Housing for one circuit board under a turning camera platform.

- Datum: the pan axis and the platform's flat underside, from which the box hangs.
- Platform: two M3 threads, 4 mm deep, 70 mm from the axis and 24 mm apart.
- Board: 50 × 60 × 1.6 mm, 60 mm of it radially, with four 3.2 mm holes at 42 × 52 mm. Parts stand up to 9.4 mm above it, and plugs reach 8 mm past its 60 mm edges.
- Leads: one enters at one end, up to three at the other, up to 6 mm thick, with their plugs already fitted.
- Room: 98 mm between two tubes, crosswise; the motor reaches 45 mm from the axis. Two boxes hang under each platform: at one the tubes end short of the ports, at the other they pass in front of them, and there the leads are only 2.5 mm thick.
- The open side faces down and takes a flat screwed lid.
- Outdoors, with dew; no load but its own weight and vibration.
- 20 a year.

Twenty boxes a year with bosses, notches and a curved side don't pay for a mould, so I sinter them in PA12 with 2.5 mm walls.

The box is 88 mm long, which leaves 5 mm to each tube and 16.5 mm inside at each end of the board for plugs and bent leads. It is 24 mm deep. The board stands on four 10.5 mm bosses, clear of the two mounting screws' heads, and the tallest parts end 2.5 mm from the lid. The floor is thickened to 4 mm under those screws.

The leads come with plugs on, so closed holes won't do. Each port is a notch, 12 mm wide and 14 mm deep, open toward the lid: one at one end, three at the other. Foam can fill it round the lead. Board and lid are held by tapping screws in 2.2 mm pilot holes, which saves inserts. The outer side bows out by 9 mm.

The part in CadQuery (millimetres):

```python
"""Pan box, drawn open side up: z = 0 is the platform's underside and z points down. The pan axis is at x = 0, y = 90."""

import cadquery as cq

CLEAR = {2.5: 2.9, 3: 3.4, 4: 4.5, 5: 5.5}  # ISO 273 clearance holes
BOARD, BOARD_HOLES = (50, 60), (42, 52)
SEAL_HOLES = (-15, 0, 15, 32)
PORT_W = 12
PORT_H = 14
PAN_BOX = (88, 66, 24)
PAN_BOX_CORNERS = (80, 58)
PAN_BOX_BOSS = 10.5
PAN_BOX_SCREWS = [(-12, 20), (12, 20)]
PAN_BOX_SEAT = 4
PAN_BOX_BOW = 9
PRINT_WALL = 2.5
PILOT_L = 8.5


def level(z):
    return cq.Workplane("XY", origin=(0, 0, z))


def corners(plane, size):
    return plane.rect(*size, forConstruction=True).vertices()


def pan_box_body(wall, start, end):
    """The pan box's outline less a wall; its outer side is bowed."""
    length, width, _ = PAN_BOX
    height = end - start
    bow = level(start).center(0, width / 2 - PAN_BOX_BOW).circle(width - wall).extrude(height)
    bow = bow.intersect(level(start).center(0, -width).rect(length - 10, 2 * width).extrude(height))
    body = (
        level(start)
        .rect(length - 2 * wall, width - 2 * wall)
        .extrude(height)
        .edges("|Z")
        .fillet(4 - wall)
    )
    return body.union(bow)


PAN_BOX_PORTS = [(-1, 0), *[(1, y) for y in SEAL_HOLES[:3]]]

length, width, depth = PAN_BOX
box = (
    pan_box_body(0, 0, depth)
    .cut(pan_box_body(PRINT_WALL, PRINT_WALL, depth))
    .union(corners(level(0), PAN_BOX_CORNERS).circle(7 / 2).extrude(depth))
    .union(corners(level(0), BOARD_HOLES).circle(7 / 2).extrude(PAN_BOX_BOSS))
    .union(level(0).center(0, width / 4).rect(BOARD[0], width / 2).extrude(PAN_BOX_SEAT))
)
box = box.cut(corners(level(depth), PAN_BOX_CORNERS).circle(2.2 / 2).extrude(-(PILOT_L + 1)))
box = box.cut(corners(level(PAN_BOX_BOSS), BOARD_HOLES).circle(2.2 / 2).extrude(-PILOT_L))
box = box.cut(level(0).pushPoints(PAN_BOX_SCREWS).circle(CLEAR[3] / 2).extrude(PAN_BOX_SEAT))

# Open toward the lid, so that leads go in with their plugs on.
box = box.cut(
    level(depth)
    .pushPoints([(s * length / 2, y) for s, y in PAN_BOX_PORTS])
    .rect(2 * PRINT_WALL, PORT_W)
    .extrude(-PORT_H)
)

result = box
```
